Design the standing part of a drone's outrunner motor, which carries the stator and the shaft's bearings. Heights count from its mounting face. Below is a plate with a 22 mm hole and four M4 screws on a 32 mm circle. The stator is 62 mm outside, 24 inside and 13 high, and starts at 6 mm; from 40 mm across outward its coils hang down to 4 mm. The shaft runs in two bearings of 8 × 16 × 5 mm, at 0 to 5 and 17 to 22 mm, with a 0.9 mm wave washer under the upper one. The rotating bell is 72 mm across; its rim starts at 4 mm and its lid's inside lies at 24. The propeller pulls the shaft up with 90 N, and the stator turns against 2.5 N m, at up to 6,000 rpm. Three leads leave downward at 27 mm from the axis, midway between two screws, through a grommet whose lip, 18 mm along the circle and 9 mm wide, stands 1 mm above the plate. It stands in rain and needs cooling air; yearly need, 600.

The bearings must be in line with each other and with the stator, as the air gap hangs on them. That calls for turning, in 6061-T6, with the windows and threads milled afterwards.

The boss is 24 mm across, less glue play, and the stator is bonded to it. The torque loads the bond with 2.5/0.012 = 208 N on about 980 mm², or 0.2 MPa. The lower bearing goes in from below with 0.015 mm of interference, against a shoulder at 5 mm. The propeller pulls it onto that shoulder, so the press fit carries no thrust. The upper seat has 0.015 mm of play, so the wave washer can preload both.

The foot is 3.2 mm thick and leaves 0.8 mm under the turning rim and the coils. Round the boss it rises to 6 mm for the M4 threads. Four windows let air and leads through, and a 1.5 mm deep groove under each runs to the edge, so air gets in and rain gets out.

The part in build123d (millimetres):

```python
"""Motor base."""

import math
from build123d import *

GLUE = 0.05  # play of a bonded seat
SEAT = 0.015
LEAD = 0.4  # lead-in chamfer
POD_D = 72
MOTOR_PCD, MOTOR_PILOT, MOTOR_PILOT_H = 32, 22, 1.5
BASE_T, BASE_HUB_D, BOSS_TOP, STATOR_BORE = 3.2, 39, 22, 24
BASE_WINDOW, BASE_GROOVE = (22, 32, 44), (16, 1.5)  # radii and degrees; each window opens to the rim by a groove, for air and rain
BEARING_D = 16
BEARING_W = 5
BEARING_LAND = 13
PRELOAD_RING, SEAT_PLAY = (15.6, 12.8, 0.9), 0.015  # the lower bearing takes the thrust; the upper one floats on a wave washer
STATOR_Z = 6


def outline(points, plane=Plane.XY):
    """A sketch through corners (x, y) or (x, y, radius)."""
    spots, corners = [Vector(*p[:2]) for p in points], []
    for k, point in enumerate(points):
        here = spots[k]
        back, on = (spots[k - 1] - here).normalized(), (spots[(k + 1) % len(spots)] - here).normalized()
        half, r = math.radians(back.get_angle(on)) / 2, point[2] if len(point) > 2 else 0
        corners.append((here + back * r / math.tan(half), here + (back + on).normalized() * r * (1 / math.sin(half) - 1), here + on * r / math.tan(half)) if r else (here,))
    with BuildSketch(plane) as sketch:
        with BuildLine():
            for before, corner in zip(corners[-1:] + corners, corners):
                if (corner[0] - before[-1]).length > 1e-6:
                    Line(before[-1], corner[0])
                if len(corner) == 3:
                    ThreePointArc(*corner)
        make_face()
    return sketch.sketch


def broken(points):
    """A turned profile (radius, place) with the chamfers of corners (radius, place, chamfer) worked in."""
    out = []
    for k, (r, z, *edge) in enumerate(points):
        for other in (points[k - 1], points[(k + 1) % len(points)]) if edge else ():
            share = edge[0] / math.dist((r, z), other[:2])
            out.append((r + (other[0] - r) * share, z + (other[1] - z) * share))
        if not edge:
            out.append((r, z))
    return out


def turned(points, axis="Z"):
    """The half section of a turned piece, to revolve about Z or X."""
    return outline(broken(points), Plane.XZ if axis == "Z" else Plane.YX)


def sector(inner, outer, degrees, r, z=0):
    """A window between two radii, about the +x axis."""
    with BuildSketch(Plane.XY.offset(z)) as window:
        Circle(outer)
        Circle(inner, mode=Mode.SUBTRACT)
        rise = 2 * outer * math.tan(math.radians(degrees / 2))
        Polygon((0, 0), (2 * outer, -rise), (2 * outer, rise), align=None, mode=Mode.INTERSECT)
        fillet(window.vertices(), r)
    return window.sketch


BOSS_R, SEAT_R, FLOAT_R = (STATOR_BORE - GLUE) / 2, (BEARING_D - SEAT) / 2, (BEARING_D + SEAT_PLAY) / 2
PRELOAD_Z = BOSS_TOP - BEARING_W - PRELOAD_RING[2]
MOTOR_BASE_PROFILE = [(SEAT_R, -MOTOR_PILOT_H, LEAD), (MOTOR_PILOT / 2 - 0.03, -MOTOR_PILOT_H, LEAD), (MOTOR_PILOT / 2 - 0.03, 0), (POD_D / 2, 0, 0.5), (POD_D / 2, BASE_T, 0.5),
                      (BASE_HUB_D / 2, BASE_T), (BASE_HUB_D / 2, STATOR_Z), (BOSS_R, STATOR_Z), (BOSS_R, BOSS_TOP, 0.6), (FLOAT_R, BOSS_TOP, LEAD), (FLOAT_R, PRELOAD_Z),
                      (BEARING_LAND / 2, PRELOAD_Z), (BEARING_LAND / 2, BEARING_W), (SEAT_R, BEARING_W)]

with BuildPart() as base:
    revolve(turned(MOTOR_BASE_PROFILE), Axis.Z)
    with PolarLocations(0, 4):  # for cooling air and the phase leads
        add(extrude(sector(*BASE_WINDOW, 3.2), amount=BASE_T, dir=(0, 0, 1), mode=Mode.PRIVATE), mode=Mode.SUBTRACT)
    with PolarLocations(sum(BASE_WINDOW[:2]) / 2, 4):
        Box(POD_D / 4, *BASE_GROOVE, align=(Align.MIN, Align.CENTER, Align.MIN), mode=Mode.SUBTRACT)
    with PolarLocations(MOTOR_PCD / 2, 4, 45):
        Hole(4 / 2)

result = base.part
```
